The front arms of our drone are channels, open below, with a motor hanging out near the tip. I need one part that closes the channel and keeps the motor from dropping out when its seat gets warm. 400,000 a year.

Origin: rotor axis at the pod's rim, x outward, z up. The channel is 5.9 mm wide. Its lower edge runs at z −12.3 from x −70 to −55, slopes to −14.5 at x −48.5, stays level to −33.5, then falls to −15.9 at x −17. At the inner end the body's lip passes at z −12.5. Bosses with 1.1 mm pilots end at z −12.1 (x −38) and −13.1 (x −22). The motor, 7 mm across, stands at x −8.59; its sleeve, 9.6 mm across, ends at z −15.9, the motor at −20. Two 0.65 mm leads leave its lower end for the channel. In a crash it pushes down with 5 N, and it sheds up to 1.4 W.

An ABS moulding: a strip 5.5 mm wide and 1.1 thick that follows the arm's edge, ending in a cup. At the inner end the strip is sunk by 0.5 mm, so it swings over the body's lip with 0.7 mm to spare.

The cup is 9.4 mm across. The motor's rim rests on a ledge at z −20, and a smaller recess below leaves room for the soldered leads, which turn up a duct beside the motor into the channel.

Two sunk 1.4 mm screws hold it. From the motor's axis to the edge of the nearer screw's boss is 10.8 mm, so 5 N makes 54 N mm. The bare strip would see 49 MPa there, too much for ABS. Two ribs, 1 mm wide, from boss to cup bring it to about 20 MPa. Three vents in the cup let heat out; they widen upward by 3°, so the mould needs no slide for them.

The model, in build123d:

```python
"""Front arm cover."""

from math import atan2, cos, radians, tan
from build123d import *

WALL, RIB = 1.1, 1
DRAFT = 0.7
SHUT_DRAFT = 3  # edges along which the mould's halves shut on each other
PLAY = 0.1  # a side, between mouldings that move
SMALL_FREE = 1.6
SMALL_HEAD = 2.7
SMALL_HIGH = 1.16
ARM_W = 8
ARM_H = 11.5
TAPER_X = -17
ROOT_STEP, ROOT_H = 0.7, 7.2  # the root lies lower than the beam, and is shallower
BARREL_D = 13
GEAR_ROOM_H = 3
DECK = 1
SLEEVE_D = 9.6
COVER_T, COVER_SUNK, COVER_SCREW_XS = 1.1, 0.5, (-38, -22)  # the second screw holds the motor's cup up
CUP_BOTTOM = -21.8
DUCT_X = -14.2
FRONT = dict(hinge=(-28.5, 20), length=76.5, rim=46.6, drop=4.4, open=120, folded=3, step=(22, 31), ramp=(21.5, 28, 43), knee=10.1, jamb=9.5)
MODULE = 0.3
PINION_TEETH = 9
GEAR_TEETH = 48
CENTRES = MODULE * (PINION_TEETH + GEAR_TEETH) / 2 + 0.04
MOTOR_D = 7
MOTOR_L = 16
MOTOR_FACE = -GEAR_ROOM_H - DECK


def one_side(points, side):
    return [(x, side * y, *r) for x, y, *r in points]


def oblong(x0, x1, y0, y1, r=0):
    return [(x0, y0, r), (x1, y0, r), (x1, y1, r), (x0, y1, r)]


def outline(points, z=0, inset=0):
    """A closed wire through corners (x, y) or (x, y, radius), drawn in by inset."""
    spots = [Vector(p[0], p[1], z) for p in points]
    sense = 1 if sum(a.cross(b).Z for a, b in zip(spots, spots[1:] + spots[:1])) > 0 else -1
    corners = []
    for k, p in enumerate(points):
        a, b = (spots[k] - spots[k - 1]).normalized(), (spots[(k + 1) % len(spots)] - spots[k]).normalized()
        turn = atan2(a.cross(b).Z, a.dot(b))
        tip = spots[k] + Vector(0, 0, sense).cross(a + b) * (inset / (1 + a.dot(b)))
        r = max(p[2] - inset * (1 if turn * sense > 0 else -1), 0.2) if len(p) > 2 and p[2] else 0
        cut = r * tan(abs(turn) / 2)
        corners.append((tip - a * cut, tip + (b - a).normalized() * (r / cos(turn / 2) - r), tip + b * cut) if r else (tip,))
    edges = []
    for corner, following in zip(corners, corners[1:] + corners[:1]):
        edges += [Edge.make_three_point_arc(*corner)] if len(corner) > 1 else []
        edges.append(Edge.make_line(corner[-1], following[0]))
    return Wire(edges)


def drafted(points, z0, z1, draft=DRAFT, inset=0):
    """A prism that has this outline at z0 and narrows towards z1."""
    return Solid.make_loft([outline(points, z0, inset), outline(points, z1, inset + abs(z1 - z0) * tan(radians(draft)))], ruled=True)


def peg(at, d, z0, z1, draft=DRAFT):
    """A round boss or hole that has diameter d at z0 and narrows towards z1."""
    plane, h = Plane((*at, z0), x_dir=(1, 0, 0), z_dir=(0, 0, z1 - z0)), abs(z1 - z0)
    return Solid.make_cone(d / 2, d / 2 - h * tan(radians(draft)), h, plane) if draft else Solid.make_cylinder(d / 2, h, plane)


def across(profile, y0, y1):
    """A side profile (x, z), extruded from y0 to y1."""
    return Solid.extrude(Plane.XZ.offset(-y0) * Face(outline(profile)), (0, y1 - y0, 0))


def underside(arm):
    """The arm's lower edge from the side, from the hinge to the motor."""
    hinge, top = -arm["length"], -arm["drop"]
    root = top - ROOT_STEP - ROOT_H
    return [(hinge - 8, root), (hinge + arm["ramp"][0], root), *[(hinge + x, top - arm["knee"]) for x in arm["ramp"][1:]], (TAPER_X, top - ARM_H)]


def cover_seat(arm, x):
    """Where the cover's screw at x bears, with its head sunk."""
    (x0, z0), (x1, z1) = underside(arm)[3:]
    return round(z0 + (z1 - z0) * max(x - x0, 0) / (x1 - x0) + SMALL_HIGH + 0.1, 1)


DUCT = oblong(DUCT_X - 1.9, -CENTRES, -2.1, 2.1, 1.4)
CUP_VENTS = [oblong(-CENTRES - 1.5, -CENTRES - 0.6, -5, 5), oblong(DUCT_X - 2.2, DUCT_X, -0.45, 0.45)]


def cover_edge(arm):
    """The cover's lower face from the side: sunk at the root, where it swings over the shell's lip."""
    (_, root), (ramp_x, _), *beam = underside(arm)
    return [(-arm["length"] + BARREL_D / 2, root + COVER_SUNK), (ramp_x - 1, root + COVER_SUNK), *beam]


arm = FRONT

bottom, motor, half = -arm["drop"] - ARM_H, (-CENTRES, 0), ARM_W / 2 - WALL - 0.15
floor = CUP_BOTTOM + WALL
with BuildPart() as cover:
    edge = [*cover_edge(arm), (-CENTRES - SLEEVE_D / 2 - PLAY, bottom)]
    add(across(edge + [(x, z + COVER_T) for x, z in edge[::-1]], -half, half))
    for x in COVER_SCREW_XS:
        add(peg((x, 0), 2 * half - 0.2, cover_seat(arm, x) - 0.8, cover_seat(arm, x) + COVER_T))
    near = COVER_SCREW_XS[1]
    for side in (-1, 1):  # ribs from the nearer screw to the cup
        add(drafted(one_side(oblong(near, edge[-1][0] - 0.05, half - 0.05 - RIB, half - 0.05), side), bottom + 0.8, cover_seat(arm, near) + COVER_T - 0.05))
    add(peg(motor, SLEEVE_D - 0.2, bottom, CUP_BOTTOM))
    add(drafted(DUCT, bottom, CUP_BOTTOM))
    chamfer(cover.edges().group_by(Axis.Z)[0], 0.4)
    add(peg(motor, MOTOR_D + 0.1, MOTOR_FACE - MOTOR_L, bottom + 2, -DRAFT), mode=Mode.SUBTRACT)
    add(drafted(oblong(DUCT_X - 0.85, -CENTRES + 1.5, -1.05, 1.05, 0.4), floor, bottom + 2, -DRAFT), mode=Mode.SUBTRACT)
    add(peg(motor, MOTOR_D - 1.4, floor, bottom, 0), mode=Mode.SUBTRACT)
    add([drafted(plan, MOTOR_FACE - MOTOR_L + 1.5, bottom + 2, -SHUT_DRAFT) for plan in CUP_VENTS], mode=Mode.SUBTRACT)
    for x in COVER_SCREW_XS:
        add(peg((x, 0), SMALL_HEAD + 0.4, cover_seat(arm, x), bottom - 1, -DRAFT), mode=Mode.SUBTRACT)
        add(peg((x, 0), SMALL_FREE, bottom - 1, bottom + 5, 0), mode=Mode.SUBTRACT)

result = cover.part
```
